- Keeps a slack sewing thread near its roller and leads it past the roller's front.
- Datum: the front face of the roller's support, which is 7 mm thick.
- The roller is 8 mm across its flanges and reaches 9.9 mm in front of the face. Its axle's head is 7 mm across and ends 13 mm in front.
- The support has a 2.1 mm hole, parallel to the roller's axis and 6.5 mm above it, with an M3 set screw from above.
- The thread is up to 0.8 mm thick. It jerks 2,200 times a minute and must not be cut or frayed.
- The operator threads it by hand, preferably without needing the thread's end.
- 400 machines a year, one in each.

The hole takes a 2 mm wire, and one bent piece can do both jobs. I use stainless spring steel: it springs back if a hand catches it, and it needs no plating that the thread could wear through. Round wire also has no edge along its length to fray the thread. Its end at the ring's opening would have one if it were left as cut: a sharp rim, just where the thread slips in. So that end has a 0.5 mm radius all round and is polished.

The stem goes 6 mm into the support and runs straight out above the roller. It passes 6.5 − 4 − 1 = 1.5 mm over the flanges, which limits how far a slack thread can lift.

Past the roller the wire turns aside on a 4 mm radius and ends in a ring of 5 mm radius, both measured to the wire's centre. The ring lies 15 mm in front of the face, so it clears the axle's head by 1 mm.

The ring covers 280° only. Between its end and the bend of the stem a gap of about 3.6 mm remains, so the operator can slip the thread in sideways.

The part in FreeCAD (millimetres):

```python
"""Guard wire. It runs over the roller and ends in a ring before it."""

import math

import FreeCAD as App
import Part
from FreeCAD import Vector

WIRE_D = 2
GUARD_STEM, GUARD_R, GUARD_SWEEP = (-6, 11), (4, 5), 280
END_R = 0.5  # round the ring's end, where the thread slips in; polished
Z = Vector(0, 0, 1)

(z0, z1), (turn, ring) = GUARD_STEM, GUARD_R
stem = Part.makeLine(Vector(0, 0, z0), Vector(0, 0, z1))
mid = turn * math.sqrt(0.5)
bend = Part.Arc(
    Vector(0, 0, z1), Vector(mid - turn, 0, z1 + mid), Vector(-turn, 0, z1 + turn)
).toShape()
loop = Part.makeCircle(
    ring, Vector(-turn, -ring, z1 + turn), Z, 90, 90 + GUARD_SWEEP
)
path = Part.Wire([stem, bend, loop])

profile = Part.Wire([Part.makeCircle(WIRE_D / 2, Vector(0, 0, z0), Z)])
wire = path.makePipeShell([profile], True, False)
end = loop.valueAt(loop.LastParameter)
ring_end = min(wire.Edges, key=lambda e: e.CenterOfMass.distanceToPoint(end))
result = wire.makeFillet(END_R, [ring_end])
Part.show(result)
```
